- The rear bar of a parallelogram in a toy robot's leg. It keeps the boot upright while the thigh swings 12° each way.
- Datum: the upper pivot. The lower pivot is 51.5 mm straight below.
- Both pivots are 3 mm steel pins. The room along each pin is 5.5 mm.
- Between the pivots the bar has to pass inside the thigh. From 30 to 33 mm below the datum, the thigh's rear wall lies 2.9 mm ahead of the line between the pivots. It slides 2.7 mm up and down along the bar as the leg swings.
- Load: a 70 N push at the sole becomes 490 N along the line between the pivots. A slim leg matters more than bearing the whole of this.
- Runs dry, indoors. The same piece should fit left and right legs.
- 200,000 a year.

The wall stands in front of the straight line between the pins, so the link must bow forward round it. Its rear edge runs 3.4 mm ahead of that line, 0.5 mm clear of the wall in mid-stride.

The bow costs strength. Its middle lies 7.85 mm off the line of force, so I make it deepest there, 8.9 mm, and use all the width I can: 5 mm in a 5.5 mm gap. Pockets from both sides leave a 2.4 mm web and keep the sections between the eyes even for moulding. They run up to 8 mm below the upper pivot, with 2.4 mm walls beside them: if they stopped at 15 mm, the bar would be solid from there up to the eye, 5 mm thick, and prone to sinks and voids. The eyes and the 4 to 5 mm next to each stay solid, and may still sink a little. At 490 N, bending and direct load add up to about 75 MPa. Acetal yields near 65, so the link falls short by about a seventh of the load.

Acetal also turns dry on steel, in 3.25 mm eyes without bushes. The piece is symmetrical about its mid-plane, so one mould serves both legs.

The model, in CadQuery:

```python
"""Link. Its origin lies in its upper eye. It is drawn lying flat: Y points up the leg, X to the rear and Z along the pins."""

import cadquery as cq

PLAY = 0.25  # moulded running fits, on the diameter
HIP_Z = 142
KNEE_Z = 90.5
SIDES = (1, -1)
LINK_Y = 13
LINK_T = 5
LINK_SHAFT = (3, 55)
LINK_EDGES = [(9, 142.5), (3.6, 127), (0.7, 112), (0.7, 105), (9.8, 88.3), (16, 92.8), (9.6, 106.5), (9.6, 112), (12.8, 131), (13.5, 140)]  # the link is bowed to stay inside the thigh, and deepest in its bow
LINK_EYE_D, LINK_WEB, LINK_POCKET = 8.2, 2.4, [(8.6, 134), (6.2, 127), (3.1, 111.8), (3.1, 105.6), (7.6, 97.2), (9.6, 100.7), (7.2, 106), (7.2, 112.2), (10.4, 131), (10.6, 134)]  # cored from both sides, up to 8 below the upper pivot

edges, pocket = ([(y - LINK_Y, z - HIP_Z) for y, z in points] for points in (LINK_EDGES, LINK_POCKET))
pivots = [(0, 0), (0, KNEE_Z - HIP_Z)]

eyes = cq.Workplane("XY").pushPoints(pivots).circle(LINK_EYE_D / 2).extrude(LINK_T / 2, both=True)
link = (
    cq.Workplane("XY")
    .polyline(edges)
    .close()
    .extrude(LINK_T / 2, both=True)
    .edges("|Z")
    .edges(cq.selectors.BoxSelector((-20, KNEE_Z - HIP_Z + LINK_EYE_D, -LINK_T), (20, -LINK_EYE_D, LINK_T)))
    .fillet(8)
    .union(eyes)
    .faces(">Z")
    .workplane(origin=(0, 0, 0))
    .pushPoints(pivots)
    .hole(LINK_SHAFT[0] + PLAY)
    .edges(cq.selectors.RadiusNthSelector(0))
    .chamfer(0.4)
)
for s in SIDES:
    core = (
        cq.Workplane("XY")
        .workplane(offset=s * LINK_WEB / 2)
        .polyline(pocket)
        .close()
        .extrude(s * LINK_T)
        .edges("|Z")
        .fillet(0.8)
    )
    link = link.cut(core)

result = link
```
